- Skeleton of a robot finger's middle phalanx. Datum: its lower joint axis along x, with y toward the pad and z toward the tip.
- Neighbours at both joints are tongues 8 mm wide with bushes for 3 mm pins, 13 long. The upper joint is at (10, 23.5).
- A pushrod outside the −x flank drives it through a 2.5 mm pin at (−5.05, −6.46), with up to 157 N.
- A second rod, 1.5 thick, runs in the middle plane from near the lower joint to (4.1, 22.5). It needs the space up to y 6.7.
- A rubber pad is bonded to a seat that starts at (4.1, 6.9) and leans 36° forward, 18.5 long.
- The rear cover is held by two 1.4 mm tapping screws from the pad side, at x ±2.45, z 15.8.
- Cover, inside: x ±7.8.
- 15 N on the fingertip; dry rooms; 600 a year.

Two tongues and a rod have to pass between its flanks, so the frame is two cheeks joined by a single web. The cheeks are 2.5 mm thick and 8.2 apart, which leaves 0.1 mm beside each tongue. The web starts at y 6.8, just in front of the rod, and is 6.6 mm high.

Milled 7075 suits the thin cheeks. Outline and pin holes are cut while the block is still solid, so both cheeks match; then a saw opens the two forks round the web.

The joint pins are pressed into 2.97 mm holes and turn in the neighbours' bushes. The rod's pin goes through both cheeks. Its load sits 2.3 mm outside the near cheek's middle, so that cheek takes 191 N and the far one 34 N: 31 MPa in the near hole. The front edges follow the pad's lean, and two 3 mm spot faces sink the cover screws' heads into the web.

The model, in CadQuery:

```python
"""Middle frame."""

import math
import cadquery as cq

TIP_AXIS = (10, 23.5)  # from the middle axis
SEAT_LEAN = 36  # the middle pad's seat, from upright
MIDDLE_CRANK = (8.2, 232)
COUPLER_PIN_SEAT = 2.5
JOINT_PIN_D = 3
JOINT_PIN_SEAT = JOINT_PIN_D - 0.03
CLEAR = {1.4: 1.6, 1.6: 1.8, 2: 2.2, 2.2: 2.4, 3: 3.4}
SEAT_LEAD = 0.2
CHEEK_IN = 4.1
CHEEK_OUT = 6.6
LOBE_R = 2.3
FORK_R = 3.3
WEB_BACK, WEB_FROM, WEB_TO = 6.8, 12.4, 19
WEB_SCREW_X, WEB_SCREW_Z, WEB_SPOT_D, WEB_SPOT_Y = 2.45, 15.8, 3, 8.5
SEAT_START = (4.1, 6.9)


def polar(radius, angle, about=(0, 0)):
    return about[0] + radius * math.cos(math.radians(angle)), about[1] + radius * math.sin(math.radians(angle))


def bearing_of(a, b):
    return math.degrees(math.atan2(b[1] - a[1], b[0] - a[0]))


def belt(*wheels):
    """The outline of a belt that runs anticlockwise round wheels (x, y, r): r < 0 is a hollow."""
    spans = []
    for a, b in zip(wheels, wheels[1:] + wheels[:1]):
        normal = bearing_of(a, b) - math.degrees(math.acos((a[2] - b[2]) / math.dist(a[:2], b[:2])))
        spans.append((polar(a[2], normal, a), polar(b[2], normal, b)))
    outline = cq.Workplane("YZ").moveTo(*spans[0][0])
    for (_, end), (following, _) in zip(spans, spans[1:] + spans[:1]):
        outline = outline.lineTo(*end).tangentArcPoint(following, relative=False)
    return outline.close()


def on_seat(along, above=0.0):
    """A point of the middle phalanx, measured from the start of its pad's seat."""
    return polar(above, -SEAT_LEAN, polar(along, 90 - SEAT_LEAN, SEAT_START))


crank = polar(*MIDDLE_CRANK)
frame = belt(
    (*crank, LOBE_R), (0, 0, FORK_R), (*on_seat(-0.6, 3.2), -3.2), (*on_seat(14.6, -1.5), 1.5), (*TIP_AXIS, FORK_R)
).extrude(CHEEK_OUT, both=True)

# the gap between the cheeks, all but the web
gap = (
    cq.Workplane("YZ")
    .rect(40, 60)
    .moveTo(WEB_BACK, WEB_FROM)
    .rect(10, WEB_TO - WEB_FROM, centered=False)
    .extrude(CHEEK_IN, both=True)
)
frame = frame.cut(gap)

# pin seats, each with a lead-in on one side
joint_pins = (
    cq.Workplane("YZ").pushPoints([(0, 0), TIP_AXIS]).circle(JOINT_PIN_SEAT / 2).extrude(CHEEK_OUT, both=True)
)
frame = frame.cut(joint_pins).faces(">X").edges(cq.selectors.RadiusNthSelector(0)).chamfer(SEAT_LEAD)
coupler_pin = cq.Workplane("YZ").center(*crank).circle(COUPLER_PIN_SEAT / 2).extrude(CHEEK_OUT, both=True)
frame = frame.cut(coupler_pin).faces("<X").edges(cq.selectors.RadiusNthSelector(0)).chamfer(SEAT_LEAD / 2)

# web screws
screws = [(side * WEB_SCREW_X, WEB_SCREW_Z) for side in (-1, 1)]
for y, d in ((WEB_BACK, CLEAR[1.4]), (WEB_SPOT_Y, WEB_SPOT_D)):
    frame = frame.cut(cq.Workplane("XZ", origin=(0, y, 0)).pushPoints(screws).circle(d / 2).extrude(-5))

result = frame
```
